- Main deck of a quadcopter: ties four arms together and carries the electronics. 3,000 a year.
- Datum: rotor-square centre, x aft, mm.
- Arms lie underneath at 45°, 15 wide beyond radius 56. M3 screws come from below at radius 57 and on a 30.5 square; both sets need threads here.
- M3 standoffs on top: (±34, ±20), (-101, ±18), (105.5, ±17).
- Two camera cheeks: tabs 8 × 2.5 at (-91, ±12.5).
- Transmitter: M2 on a 20 square about (66, 0).
- Capacitor 12.5 across lies along x; a 2.5 wide tie holds it at x 39.
- Three 3 mm leads side by side climb from each arm onto the deck.
- Side covers' inner faces: y ±18.1 from x -90 to -53, ±17.6 from 46 to 74.
- Each rotor lifts its arm with 41 N at radius 220.
- Boards need cooling air and insulation; antennas need a clear path. Low mass and price.

The deck must insulate, pass radio waves and stay cheap, so I route it from 3 mm phenolic laminate.

It is 223 mm long. Four lobes hold the arms down and end square at radius 62. Lobes that reach radius 69 would need a notch 10 wide and 7 deep for the leads. If an arm lifts on their tips alone, with 41 × 198 / 47 = 173 N, the strips beside that notch see 173 × 7 / (5 × 3² / 6) = 161 MPa, which is too much: phenolic laminate breaks at 100 to 150 MPa in bending. At radius 62 the arm lifts with 41 × 198 / 40 = 203 N, and the section through the nut hole at radius 57 sees 203 × 5 / (10.8 × 3² / 6) = 63 MPa; this needs a load test.

Eight 4.2 mm holes take press nuts from above, so the screws pull them in. Standoff holes are 3.2 mm and transmitter holes 2.2 mm. The 9.1 mm row of leads climbs past the plain end of each lobe.

The cheek slots are 2.8 wide with round ends, long enough for the square tabs. Two 5 × 2.2 slots pass the tie. Three hexagonal vents admit air, and the waist clears the covers by 0.3 mm.

The model, in CadQuery:

```python
"""Bottom plate."""

import math
import cadquery as cq

ARM_ANGLES = {"front left": 225, "front right": 135, "rear right": 45, "rear left": 315}
DECK_T = 3
M2_CLEAR, M3_CLEAR, PRESS_NUT_HOLE = 2.2, 3.2, 4.2
CORNER_R = 1.2  # routed corners
NOSE_POST, MID_POST, TAIL_POST = (-101, 18), (34, 20), (105.5, 17)
FRONT_POST = (-MID_POST[0], MID_POST[1])
STACK_PITCH = 30.5
ARM_HALF = 7.5
ARM_FLARE = 56
CROTCH = 28
ARM_SCREW_R, LOBE_R = 57, 62  # the motor leads climb past the lobe's end onto the bottom plate
DECK_NOSE = [(-107, 6), (-112, 9.5), (-112, 12), (-110.2, 16.2), (-103.2, 21.2), (-97.7, 23.5), (-95, 23.5), (-91, 17.8), (-45, 17.8), (-40.2, 24.7)]
DECK_TAIL = [(40.2, 24.7), (44, 17.3), (74.5, 17.3), (81.5, 21.3), (111, 21.3)]
DECK_VENTS = [(-70, 26, 10), (0, 18, 12), (66, 12, 10)]  # x, length, width
CHEEK_T = 2.5
CHEEK_Y = 12.5
TAB_X, TAB_L, TAB_PLAY = -91, 8, 0.3
CAPACITOR_D = 12.5
TIE_X = 39
TIE_SLOT = (5, 2.2)
VTX_X = 66
VTX_PITCH = 20


def on_arm(angle, along, across=0.0):
    """A point of the arm that points at this angle, in the aircraft's x and y."""
    c, s = math.cos(math.radians(angle)), math.sin(math.radians(angle))
    return (along * c - across * s, along * s + across * c)


def both_sides(*points):
    return [(x, side * y) for x, y in points for side in (-1, 1)]


def whole(half):
    """A closed outline from its half on +y."""
    return [*((x, -y) for x, y in half), *reversed(half)]


STACK_POINTS = both_sides((-STACK_PITCH / 2, STACK_PITCH / 2), (STACK_PITCH / 2, STACK_PITCH / 2))
ARM_SCREW_POINTS = [on_arm(a, ARM_SCREW_R) for a in ARM_ANGLES.values()]
MID_POSTS, END_POSTS = both_sides(FRONT_POST, MID_POST), both_sides(NOSE_POST, TAIL_POST)
VTX_POINTS = both_sides((VTX_X - VTX_PITCH / 2, VTX_PITCH / 2), (VTX_X + VTX_PITCH / 2, VTX_PITCH / 2))


def outline(points, radius):
    """A polygon, with its corners rounded."""
    return cq.Sketch().polygon([*points, points[0]]).vertices().fillet(radius)


def vent(x, length, width):
    """A long hexagon on the middle line."""
    tip, side = length / 2, (length - width) / 2
    return outline([(x - tip, 0), (x - side, -width / 2), (x + side, -width / 2), (x + tip, 0), (x + side, width / 2), (x - side, width / 2)], CORNER_R)


def lobe(angle):
    """The square end of the plate's lobe over one arm, from its left edge to its right."""
    half = [(ARM_FLARE, ARM_HALF), (LOBE_R, ARM_HALF)]
    return [on_arm(angle, u, v) for u, v in [*half, *((u, -v) for u, v in reversed(half))]]


def tab_slots():
    return (
        cq.Workplane("XY")
        .pushPoints(both_sides((TAB_X, CHEEK_Y)))
        .slot2D(TAB_L - 1 + CHEEK_T + TAB_PLAY, CHEEK_T + TAB_PLAY)
        .extrude(DECK_T)
    )


def tie_slots():
    return (
        cq.Workplane("XY")
        .pushPoints(both_sides((TIE_X, (CAPACITOR_D + TIE_SLOT[1]) / 2)))
        .slot2D(*TIE_SLOT)
        .extrude(DECK_T)
    )


plate = (
    cq.Workplane("XY")
    .placeSketch(outline(whole([*DECK_NOSE, *lobe(135), (0, CROTCH), *lobe(45), *DECK_TAIL]), CORNER_R))
    .extrude(DECK_T)
)
for sizes in DECK_VENTS:
    plate = plate.cut(cq.Workplane("XY").placeSketch(vent(*sizes)).extrude(DECK_T))
plate = plate.cut(tab_slots()).cut(tie_slots())

result = (
    plate.faces(">Z")
    .workplane(origin=(0, 0, 0))
    .pushPoints([*MID_POSTS, *END_POSTS])
    .hole(M3_CLEAR)
    .pushPoints([*STACK_POINTS, *ARM_SCREW_POINTS])
    .hole(PRESS_NUT_HOLE)
    .pushPoints(VTX_POINTS)
    .hole(M2_CLEAR)
)
```
